Base tray of a delivery robot. Datum: floor, midway between the drive wheels; x across, front towards −y; mm.

- Castors, 155 high, trail 38: (±195, ±265), M8 holes 80 × 60.
- Drive wheels: |x| 192–247, diameter 170. Axles, ending at |x| 130, and their 60 wide clamps drop out below.
- Suspension posts: (±160, ±50), feet at z 38, M6.
- Battery: 170 × 308, central; strap M6 (0, ±178).
- Deck spacers, M8: (±185, ±195), (0, ±310).
- Electronics standoffs, M4: (±134, ±202), (±134, ±290).
- Bumper guides, M4: x ±50, ±66; y −326, −226. Lead: (−58, −182).
- Corner guards, M4: x −238, −219, 200, 236 at y −324; half a turn round behind.
- Scanner screwdriver: (135, −312), (168, −320); likewise behind.
- Ribs (x ±87) and sills (x ±250) get welded on.

Each castor pair carries 450 N. Mopped floors. 300 a year.

The castors need a face 155 mm up, while posts and battery want a floor at 38 mm. One 3 mm S235 sheet with four bends gives both: two shelves and a well between them. The well is 314 mm long inside, so the battery has 3 mm at each end.

The wheel bays cut the sheet back to x = ±188, 4 mm clear of the wheels. They run 12 mm past the well's walls, so every bend is a straight line 376 mm long. Notches 68 mm wide reach in to x = ±124, which lets axle and clamp drop out.

A castor pair's 450 N acts 144 mm from the wall, trail included. That is 65 N m on 376 × 3 mm, or 115 MPa, about half of yield. The same moment runs on into the well's floor, which is only 248 mm wide between the notches: the bare sheet would see 175 MPa there, three quarters of yield. The welded ribs bridge that neck and carry most of this; they and the sills also take the shocks.

All holes are laser cut with the outline. The rim is broken 0.4 mm for hands, and powder coat keeps mop water off the steel.

The part in CadQuery (millimetres):

```python
"""Chassis tray."""

import cadquery as cq

SIDES = (1, -1)
CLEAR = {3: 3.4, 4: 4.5, 5: 5.5, 6: 6.6, 8: 9}
CLINCH_HOLE = {3: 4.2, 4: 5.4, 6: 8.7}  # self-clinching nuts
STANDOFF_HOLE = {3: 4.2, 4: 7.1}  # self-clinching standoffs
EDGE_BREAK = 0.4  # on cut edges that a hand meets
GUIDE_X = 58
GUIDE_Y = (-326, -226)
GUIDE_SCREWS = 16
SCANNER_GUARD = dict(x=(181, 269), front=-384, radii=(40, 40), screws=(200, 236))
CORNER_GUARD = dict(x=(-256, -209), front=-364, radii=(36, 5), screws=(-238, -219))
GUARD_SCREW_Y = -324
SCANNER_AT = (225, -340)
LEVELLING = ((-57, -4), (-90, 28), (33, 44))
LEVELLING_LOCK = ((-57, 20), 25)  # place and length of the screw that then bears on the deck, and makes the mount rigid
CASTOR_X = 195
CASTOR_H = 155
CASTOR_Y = 265
CASTOR_HOLES = (80, 60)
POST_X = 160
POST_Y = 50
STEEL, WELL_X, WELL_Y, WELL_Z = 3, 188, 160, 35
SHELF_X, SHELF_Y, SHELF_R, BAY_Y = 250, 336, 15, 172
MOTOR_NOTCH = (64, 68)  # the axle clamp is undone, and the motor drops out, through this
SHELF_TOP = CASTOR_H + STEEL
SPACERS = [(s * 185, k * 195) for s in SIDES for k in SIDES] + [(0, k * 310) for k in SIDES]
POSTS = [(s * POST_X, k * POST_Y) for s in SIDES for k in SIDES]
STRAP_Y = 178
BUMPER_LEAD_Y = -182
BUMPER_GROMMET_D = 12
RACK_Y = 246
RACK_HOLES = (268, 88)
ACCESS_D = 10


def grid(size, centre=(0, 0)):
    return [(centre[0] + s * size[0] / 2, centre[1] + k * size[1] / 2) for s in SIDES for k in SIDES]


def opposite(points):
    """The points, and the same half a turn round the robot's middle."""
    return [(s * x, s * y) for s in SIDES for x, y in points]


def rounds(points, d):
    return cq.Workplane("XY").pushPoints(points).circle(d / 2).extrude(SHELF_TOP)


def rounded_blocks(points, x, y, r):
    return cq.Workplane("XY").pushPoints(points).rect(x, y).extrude(SHELF_TOP).edges("|Z").fillet(r)


def folded_sheet():
    """The sheet, bent square at each corner, with an inside radius of its thickness."""
    half = [
        (WELL_Y, WELL_Z),
        (WELL_Y, CASTOR_H),
        (SHELF_Y, CASTOR_H),
        (SHELF_Y, SHELF_TOP),
        (WELL_Y - STEEL, SHELF_TOP),
        (WELL_Y - STEEL, WELL_Z + STEEL),
    ]
    sheet = cq.Workplane("YZ").polyline(half + [(-y, z) for y, z in reversed(half)]).close().extrude(SHELF_X, both=True)
    for bends, radius in (("|X and (not (>Z or <Z))", STEEL), ("|X and (>Z or <Z)", 2 * STEEL)):
        sheet = sheet.edges(bends).filter(lambda e: abs(e.Center().y) < SHELF_Y - 1).fillet(radius)
    return sheet


def castor_points():
    return grid((2 * CASTOR_X, 2 * CASTOR_Y))


def castor_bolt_points():
    return [p for c in castor_points() for p in grid(CASTOR_HOLES, c)]


def rack_points():
    return [p for s in SIDES for p in grid(RACK_HOLES, (0, s * RACK_Y))]


def guard_screw_points():
    return opposite([(x, GUARD_SCREW_Y) for g in (SCANNER_GUARD, CORNER_GUARD) for x in g["screws"]])


def guide_screw_points():
    return [(s * GUIDE_X + k * GUIDE_SCREWS / 2, y) for y in GUIDE_Y for s in SIDES for k in SIDES]


def round_the_scanners(points):
    return opposite([(SCANNER_AT[0] + x, SCANNER_AT[1] + y) for x, y in points])


def chassis_blank():
    """The tray as it leaves the brake."""
    return (
        folded_sheet()
        .intersect(rounded_blocks([(0, 0)], 2 * SHELF_X, 2 * SHELF_Y, SHELF_R))
        # wheel bays
        .cut(rounded_blocks([(s * SHELF_X, 0) for s in SIDES], 2 * (SHELF_X - WELL_X), 2 * BAY_Y, 2 * STEEL))
        .cut(rounded_blocks([(s * WELL_X, 0) for s in SIDES], 2 * MOTOR_NOTCH[0], MOTOR_NOTCH[1], 2 * STEEL))
        .cut(rounds(castor_bolt_points() + SPACERS, CLEAR[8]))
        .cut(rounds(POSTS, CLEAR[6]))
        .cut(rounds(guard_screw_points() + guide_screw_points(), CLEAR[4]))
        .cut(rounds(rack_points(), STANDOFF_HOLE[4]))
        .cut(rounds([(0, s * STRAP_Y) for s in SIDES], CLINCH_HOLE[6]))
        .cut(rounds([(-GUIDE_X, BUMPER_LEAD_Y)], BUMPER_GROMMET_D))
        .cut(rounds(round_the_scanners([LEVELLING[1], LEVELLING_LOCK[0]]), ACCESS_D))
    )


def chassis_rim(tray):
    """The edges of the tray's outline, on both faces of the sheet."""
    upright = tray.edges("|Z").filter(lambda e: e.Length() > 2 * STEEL)
    return (
        tray.edges("not |Z")
        .add(upright)
        .filter(lambda e: not e.IsClosed())
        .filter(lambda e: abs(e.Center().x) > WELL_X - MOTOR_NOTCH[0] - 1 or abs(e.Center().y) > SHELF_Y - 1)
    )


result = chassis_rim(chassis_blank()).chamfer(EDGE_BREAK)
```
